Water and oil must not enter under the power receptacle of a servo motor, sealed to IP67. This part lies flat between the receptacle's flange and an aluminium pedestal.

Measured from the receptacle's axis: the flange is 35 mm square with corners of about 3 mm radius. The pedestal's top is 35.4 mm square and has a 26 mm bore, through which the 25.4 mm shell passes. Four M3 screws on a 27 mm square clamp the joint. The receptacle's height is reckoned with 0.8 mm between flange and pedestal. The pedestal runs at about 100 °C for years, next to gear oil and wash water. One per motor, 20,000 a year.

Years at 100 °C with oil would harden nitrile rubber, so the sheet is FKM. A flat shape with five holes is cut with a steel-rule die.

It starts 1 mm thick and is clamped to 0.8 mm, a squeeze of 20 %. The outline is the flange's 35 mm square with 3 mm corners. The bore is 26 mm, the same as the pedestal's, and clears the shell by 0.3 mm a side until the screws are tightened.

That leaves a sealing band 4.5 mm wide at the middle of each side. Rubber keeps its volume, so at 0.8 mm thick the band spreads to 4.5 / 0.8 = 5.6 mm: it fills the gap round the shell and bulges 0.6 to 0.8 mm past the flange. A water jet can reach that edge, but the band behind it stays clamped. The screw holes are 3.3 mm, close round M3, and keep 4.4 mm of rubber between each screw and the bore.

The model, in OpenSCAD:

```openscad
// Power gasket.

$fn = 96;

POWER_FLANGE = 35;
POWER_HOLES = 27;
PEDESTAL_BORE = [28, 26];
GASKET_T = 1;
GASKET_HOLE = 3.3;

side = POWER_FLANGE;
radius = 3;
bore = PEDESTAL_BORE[1];
holes = POWER_HOLES;

module at_corners(pitch) {
    for (x = [-1, 1], y = [-1, 1])
        translate([x * pitch / 2, y * pitch / 2])
            children();
}

linear_extrude(height = GASKET_T)
    difference() {
        offset(r = radius)
            square(side - 2 * radius, center = true);
        circle(d = bore);
        at_corners(holes)
            circle(d = GASKET_HOLE);
    }
```
